- Needed: 1,000 a year, for the driven wheels of a power wheelchair.
- Datum: the wheel's mid-plane and axis.
- Tyre: solid polyurethane, 240 × 48 mm, bore 144 mm. Its foot is 35 mm wide, under shoulders at 160 mm diameter.
- Axle: a 40 mm flange, 22 mm inboard of the mid-plane, with a 17 mm pilot standing out 4 mm. The flange has three holes for 6 mm dowels on a 28 mm circle.
- Clamping: an M12 stud and nut pull with about 35 kN. The 24 mm washer bears 13 mm outboard of the mid-plane.
- Load: 720 N standing, 60 N m of braking torque, and kerb knocks.
- Outdoor showers and disinfectant.

A356 sand-cast and heat treated to T6 gives a light wheel with deep spokes, without the cost of a permanent die. The shape is drafted both ways from its mid-plane, and a ring core forms the tyre's well.

The well is 148 mm in diameter, so the 144 mm tyre is stretched into it. Flanges of 160 mm diameter hold its foot sideways. Six curved spokes, 8 mm thick and 38 mm deep over most of their length, join the rim to a 38 mm hub.

The hub is machined for the pilot, stud and washer. Under the washer, 35 kN on 320 mm² is about 110 MPa. Three reamed holes take the dowels, each carrying 60 / (3 × 0.014) = 1.4 kN. Only 2 mm of hub is left outside these holes, so they lie at the roots of three spokes, where the metal runs on. Powder coat protects the rim outside its machined seats and its well, where the tyre is glued to bare metal.

CAD program (build123d, mm):

```python
"""Rear rim."""

import math
from functools import cache
from build123d import *

HALF_TRACK = 275
BREAK = 0.5
RIM_W = 44
RIM_BORE_R = 67
RIM_HUB_R = 19
SPOKES = 6
SPOKE_T = 8
RIM_R, FLANGE_R, WELL_W = 74, 80, 35  # the tyre sits in a well between two flanges
WHEEL_SEAT = (253, 288)
PILOT_END = 257
RIM_HUB = (-RIM_W / 2, [(2 * RIM_HUB_R, RIM_W / 2)]), (-RIM_W / 2, [(17, PILOT_END + 2 - HALF_TRACK), (12.5, WHEEL_SEAT[1] - HALF_TRACK), (26, RIM_W / 2)])
DOWEL_D = 6
DOWEL_L = 18
DOWEL_PCD = 28
DOWEL_OUT = 4


def cosd(angle):
    return math.cos(math.radians(angle))


def sind(angle):
    return math.sin(math.radians(angle))


def circle_of(diameter, count, start=0):
    return [(diameter / 2 * cosd(start + 360 * k / count), diameter / 2 * sind(start + 360 * k / count)) for k in range(count)]


def contour(steps, bore=False):
    """The points (radius, z) along a turned outside or bore, with its standing edges broken."""
    z, rows = steps
    points, way = [], 1 if bore else -1
    for k, (d, end) in enumerate(rows):
        near = [rows[j][0] if 0 <= j < len(rows) else None for j in (k - 1, k + 1)]
        first, last = (other is None or way * (other - d) >= 4 * BREAK and (d > 15 or not bore) for other in near)
        points += [(d / 2 + way * BREAK, z), (d / 2, z + BREAK)] if first else [(d / 2, z)]
        points += [(d / 2, end - BREAK), (d / 2 + way * BREAK, end)] if last else [(d / 2, end)]
        z = end
    return points


def half_section(points):
    with BuildSketch(Plane.XZ) as section:
        Polygon(*points, align=None)
    return section.sketch


@cache
def rim_casting(stock=0):
    """A flanged rim with six curved, deep spokes, drafted both ways from its middle; stock lies on the hub's faces."""
    half, spoke = RIM_W / 2, [(r * cosd(a), r * sind(a)) for r, a in ((RIM_HUB_R - 6, -10), (42, -3), (RIM_BORE_R + 5, 10))]
    with BuildSketch() as windows:
        Circle(RIM_BORE_R)
        Circle(RIM_HUB_R + 1, mode=Mode.SUBTRACT)
        for k in range(SPOKES):
            SlotArc(Edge.make_three_point_arc(*spoke).rotate(Axis.Z, 360 * k / SPOKES), SPOKE_T, mode=Mode.SUBTRACT)
        fillet(windows.vertices(), 3)
    window = windows.faces()[0]
    opening = Solid.make_loft([window.outer_wire(), window.outer_wire().offset_2d(1).moved(Location((0, 0, half + 6)))], ruled=True)
    with BuildPart() as part:
        with BuildSketch(Plane.XZ):
            Polygon((0, 0), (RIM_R, 0), (RIM_R, WELL_W / 2 - 1), (RIM_R + 1, WELL_W / 2), (FLANGE_R, WELL_W / 2), (FLANGE_R - 0.2, half - 1), (FLANGE_R - 1.2, half),
                    (RIM_BORE_R + 2, half), (RIM_BORE_R - 8, half - 3), (RIM_HUB_R + 6, half - 3),
                    (RIM_HUB_R, half), (RIM_HUB_R - 1, half + stock), (0, half + stock), align=None)
        revolve(axis=Axis.Z)
        add([opening.rotate(Axis.Z, 360 * k / SPOKES) for k in range(SPOKES)], mode=Mode.SUBTRACT)
        mirror(about=Plane.XY)
    return part.part


DOWELS = circle_of(DOWEL_PCD, 3, -8)  # at the roots of three spokes

with BuildPart() as part:
    add(rim_casting())
    revolve(half_section([(0, -RIM_W / 2), *contour(RIM_HUB[1], True), (0, RIM_W / 2)]), Axis.Z, mode=Mode.SUBTRACT)
    with Locations(*(Plane((x, y, -RIM_W / 2), z_dir=(0, 0, -1)) for x, y in DOWELS)):
        Hole(DOWEL_D / 2, DOWEL_L - DOWEL_OUT + 1)

result = part.part
```
